The camera mast of a patrol robot is bolted down through a sheet deck. This part takes two of its four bolts and leads their pull into the frame.

- Below: two steel tubes, 30 mm wide with level tops, centred 75 mm to each side of the part's middle.
- Above: a 2 mm deck sheet lies on it, and the mast's 6 mm foot on that.
- Bolts: M8 × 16 from above, on the part's centre line, 45 mm to each side of its middle. No one can hold a nut below.
- Load: a push on the mast pulls one bolt up with 375 N.
- The tubes' height can follow this part's thickness.

Yearly need: 200.

With no access from below, the thread has to be in the part. Foot and deck use 8 mm of the 16 mm bolt, so an 8 mm thick bar takes the other 8 mm, one full bolt diameter, and the tip ends flush.

The bar is 30 mm wide and 166 mm long. It reaches 23 mm onto each tube and stops 7 mm short of the outer edge, which leaves a ledge for the weld. A bolt pulls 30 mm from one support of a 150 mm span: 375 × 30 × 120 / 150 = 9 N m. Across the threaded hole 22 mm of width remains, with 235 mm³ of section modulus, so the stress is 38 MPa. S235 plate carries that easily and welds to the tubes. The outline is laser cut; the holes are drilled and tapped.

CAD program (OpenSCAD, mm):

```openscad
// Column bar.

$fn = 96;

TUBE = 30;
BRIDGE_Y = 75;
COLUMN_BAR_T = 8;
COLUMN_BAR_HOLES = [for (y = [-45, 45]) [0, y]];
eps = 0.01;

module holes(d, starts, depth) {
    for (start = starts)
        translate([start[0], start[1], -eps])
            cylinder(d = d, h = depth + 2 * eps);
}

// Rectangle with round corners.
module pad(size, depth, radius) {
    linear_extrude(depth)
        offset(r = radius)
            square([size[0] - 2 * radius, size[1] - 2 * radius], center = true);
}

// Spans the two bridges and takes two of the column's bolts.
module column_bar() {
    difference() {
        pad([TUBE, 2 * BRIDGE_Y + 16], COLUMN_BAR_T, 3);
        holes(8, COLUMN_BAR_HOLES, COLUMN_BAR_T);
    }
}

column_bar();
```
